Between a cast mains box and its flat lid goes this seal, against dust and hose water. The box is 190 x 150 mm outside with 6 mm corners, and its rim is 4 mm wide. Near each corner, 8 mm in from both edges, a round boss of 14 mm carries a lid screw in a land 8 mm across, which stops the lid 2.7 mm above the rim. Water can creep in along these screws. The lid comes off for wiring work, and the seal must not fall out then. 150 are needed a year.

The lid stops on metal, so the seal has to fill a fixed 2.7 mm gap over a cast rim without much force from only four screws. Closed-cell EPDM sponge does that. At 4 mm thick it is squeezed by about a third. Its adhesive back holds it on the rim when the lid is off.

It is cut flat in one piece, so there is no joint to leak. The outline is that of the box. The band is 5 mm wide, 1 mm more than the rim, and the extra lies inside. A gasket stuck on 1 mm out of place still covers the whole rim on the side toward which it moved, and 3 mm of its width on the opposite side.

Each land passes through an 8 mm hole. Inside the corner the sponge runs round it, 3.5 mm wide, so water that follows a screw down meets the seal before it reaches the wiring.

The part in CadQuery (millimetres):

```python
"""Junction gasket."""

import cadquery as cq

JUNCTION = (190, 150)  # length, height
BOX_R = 6
BOX_INSET = 8
LID_SEAL_T = 4
LID_SEAL_BAND = 5
LID_LAND = 8  # the lid screws clamp on these lands, which set the squeeze
SIDES = (-1, 1)
CORNERS = [(a, b) for a in SIDES for b in SIDES]


def lid_screws(box):
    length, height = box
    return [(a * (length / 2 - BOX_INSET), b * (height / 2 - BOX_INSET)) for a, b in CORNERS]


length, height = JUNCTION

opening = (
    cq.Workplane("XY")
    .rect(length - 2 * LID_SEAL_BAND, height - 2 * LID_SEAL_BAND)
    .extrude(LID_SEAL_T)
    .cut(
        cq.Workplane("XY")
        .pushPoints(lid_screws(JUNCTION))
        .circle(LID_LAND / 2 + 3.5)
        .extrude(LID_SEAL_T)
    )
    .edges("|Z")
    .fillet(1.5)
)
seal = (
    cq.Workplane("XY")
    .rect(length, height)
    .extrude(LID_SEAL_T)
    .edges("|Z")
    .fillet(BOX_R)
    .cut(opening)
    .cut(
        cq.Workplane("XY")
        .pushPoints(lid_screws(JUNCTION))
        .circle(LID_LAND / 2)
        .extrude(LID_SEAL_T)
    )
)

result = seal
```
